Crews fit their own action camera to the nose of a quadcopter. This part joins the camera to the craft's roof and should spare it the worst of vibration and crashes. Datum: top of the roof plate at the craft's centre, nose toward -y.

- Fixing points: M3 standoffs under the roof at (±13.5, -76) and (±15, -27).
- Camera: standard action-camera foot with two 3 mm fingers on an M5 bolt. The fingers swing 7.5 mm about the bolt, and the tilt is set by hand.
- The M5 nut is 8 mm across flats and must not get lost when the bolt is out.
- Battery: its underside is 5 mm above the datum from y = -28 aft, over the rear fixing points.
- Load: a 150 g camera pushes down with up to 11 N at full thrust.
- Dry outdoor use, -10 to 40 °C. Make 3,000 a year.

TPU gives in a crash and damps vibration, and at 3,000 a year it is moulded. A 3 mm base reaches all four standoffs. Over the screws it is sunk 1.2 mm, so a 1.65 mm button head stays 1.55 mm below the battery.

The fork has three prongs, 3 mm thick with 3.2 mm gaps at the bolt. The bolt's axis is 12 mm up, and the prongs' 7.5 mm radius matches the swing of the fingers. The prongs thicken slightly toward the base, for draft. Their feet run 34 mm along the craft, since the material is soft. A cross rib 9 mm high ties them together, 1.6 mm behind the swinging fingers.

One outer prong carries a boss with a hexagonal pocket 7.6 mm across, which grips the 8 mm nut. The boss is hollowed from below to avoid a thick lump. Bolt hole and pocket lie across the mould's opening, so a side slide forms them.

CAD program (CadQuery, mm):

```python
"""Camera mount."""

import math
import cadquery as cq

SIDES = (-1, 1)
POST_X, NOSE_Y = 13.5, -76  # the standoffs at the nose
ROOT_POST = (15, 27)  # the standoff on each arm's first screw
M3_HOLE = 3.2
MOUNT_T, PRONG_T, PRONG_GAP, PRONG_R, PRONG_HOLE = 3, 3, 3.2, 7.5, 5.2  # standard three-prong action-camera fork, M5
PRONG_Y, PRONG_Z, PRONG_FOOT = -58, 12, (-69, -35)
NUT_BOSS, NUT_POCKET = 4, 7.6  # grips the fork's M5 nut, 8 across, and keeps it when the bolt is out
RIB_Y, RIB_T, RIB_H = -47.8, 2.2, 9  # ties the prongs, behind the swing of the camera's fingers
PRONG_EYE, PRONG_EYE_D = (-44, 5.5), 2.6
MOUNT_SINK_D, MOUNT_SINK = 6, 1.2  # the screws' heads lie low, clear of the pack
MOUNT_EDGE = [(5, -72, 7), (8.8, -77, 3), (10.5, -80.8, 2.5), (18.3, -80.8, 4.6), (18.3, -73, 4), (15, -69, 6), (15, -38, 14),
              (20.5, -30, 5), (20.5, -21.5, 5), (11, -21.5, 4), (7, -26, 5)]


def pair(x, y):
    return [(i * x, y) for i in SIDES]


MOUNT_POSTS = pair(POST_X, NOSE_Y) + pair(ROOT_POST[0], -ROOT_POST[1])


def outline(corners):
    """A closed outline inside corners (x, y, radius)."""
    path = cq.Workplane("XY")
    for i, (x, y, radius) in enumerate(corners):
        corner = cq.Vector(x, y)
        back = (cq.Vector(*corners[i - 1][:2]) - corner).normalized()
        ahead = (cq.Vector(*corners[(i + 1) % len(corners)][:2]) - corner).normalized()
        half_angle = back.getAngle(ahead) / 2
        start = corner + back * (radius / math.tan(half_angle))
        end = corner + ahead * (radius / math.tan(half_angle))
        middle = corner + (back + ahead).normalized() * (radius / math.sin(half_angle) - radius)
        path = path.lineTo(start.x, start.y) if i else path.moveTo(start.x, start.y)
        path = path.threePointArc((middle.x, middle.y), (end.x, end.y))
    return path.close()


def other_side(corners):
    return [(-x, y, r) for x, y, r in reversed(corners)]


def symmetric(half):
    return outline(half + other_side(half))


def prong(x0, x1, foot, radius=PRONG_R):
    """One prong of the fork between x0 and x1 at the bolt's height, drafted toward its top."""
    lean = math.tan(math.radians(0.6))
    flanks = []
    for y, way in zip(foot, (1, -1)):
        out_y, out_z = y - PRONG_Y, 1 - PRONG_Z
        angle = math.atan2(out_z, out_y) - way * math.acos(radius / math.hypot(out_y, out_z))
        flanks.append((PRONG_Y + radius * math.cos(angle), PRONG_Z + radius * math.sin(angle)))
    side = (
        cq.Workplane("YZ")
        .moveTo(*flanks[1])
        .threePointArc((PRONG_Y, PRONG_Z + radius), flanks[0])
        .lineTo(foot[0], 1)
        .lineTo(foot[1], 1)
        .close()
        .extrude(20, both=True)
    )
    low, high = PRONG_Z * lean, 10 * lean
    front = (
        cq.Workplane("XZ")
        .polyline([(x0 - low, 0), (x1 + low, 0), (x1 - high, PRONG_Z + 10), (x0 + high, PRONG_Z + 10)])
        .close()
        .extrude(100)
    )
    return side.intersect(front)


def fork_bolt_way():
    """The bolt's hole, the pocket for its nut, and the eye in the prongs' tails."""
    face = -1.5 * PRONG_T - PRONG_GAP
    depth = NUT_BOSS + 0.5
    hole = (
        cq.Workplane("YZ", origin=(face, PRONG_Y, PRONG_Z))
        .circle(PRONG_HOLE / 2)
        .extrude(-2 * face + 0.5)
    )
    mouth = NUT_POCKET + 2 * depth * math.tan(math.radians(0.6))
    over_corners = 1 / math.cos(math.radians(30))
    pocket = (
        cq.Workplane("YZ", origin=(face, PRONG_Y, PRONG_Z))
        .polygon(6, NUT_POCKET * over_corners)
        .workplane(offset=-depth)
        .polygon(6, mouth * over_corners)
        .loft()
    )
    eye = (
        cq.Workplane("YZ", origin=(face - depth, *PRONG_EYE))
        .circle(PRONG_EYE_D / 2)
        .extrude(-2 * face + NUT_BOSS + 1)
    )
    return hole.union(pocket).union(eye)


def boss_coring():
    """Hollows the nut's boss from below"""
    return (
        cq.Workplane("XY")
        .center(-PRONG_T - PRONG_GAP - NUT_BOSS / 2, PRONG_Y)
        .placeSketch(cq.Sketch().rect(3, 10).vertices().fillet(1))
        .extrude(PRONG_Z - 7, taper=1)
    )


pitch = PRONG_T + PRONG_GAP
mount = symmetric(MOUNT_EDGE).extrude(MOUNT_T).faces(">Z").edges().fillet(0.8)
for x in (-pitch, 0, pitch):
    mount = mount.union(prong(x - PRONG_T / 2, x + PRONG_T / 2, PRONG_FOOT))
mount = mount.union(
    prong(-pitch - PRONG_T / 2 - NUT_BOSS, -pitch, (PRONG_Y - PRONG_R - 1, PRONG_Y + PRONG_R + 1), PRONG_R - 0.6)
)
rib = cq.Workplane("XY").center(0, RIB_Y).rect(2 * pitch, RIB_T).extrude(RIB_H, taper=1)
mount = mount.union(rib).cut(fork_bolt_way()).cut(boss_coring())
mount = (
    mount.copyWorkplane(cq.Workplane("XY", origin=(0, 0, MOUNT_T)))
    .pushPoints(MOUNT_POSTS)
    .cboreHole(M3_HOLE, MOUNT_SINK_D, MOUNT_SINK)
)

result = mount
```
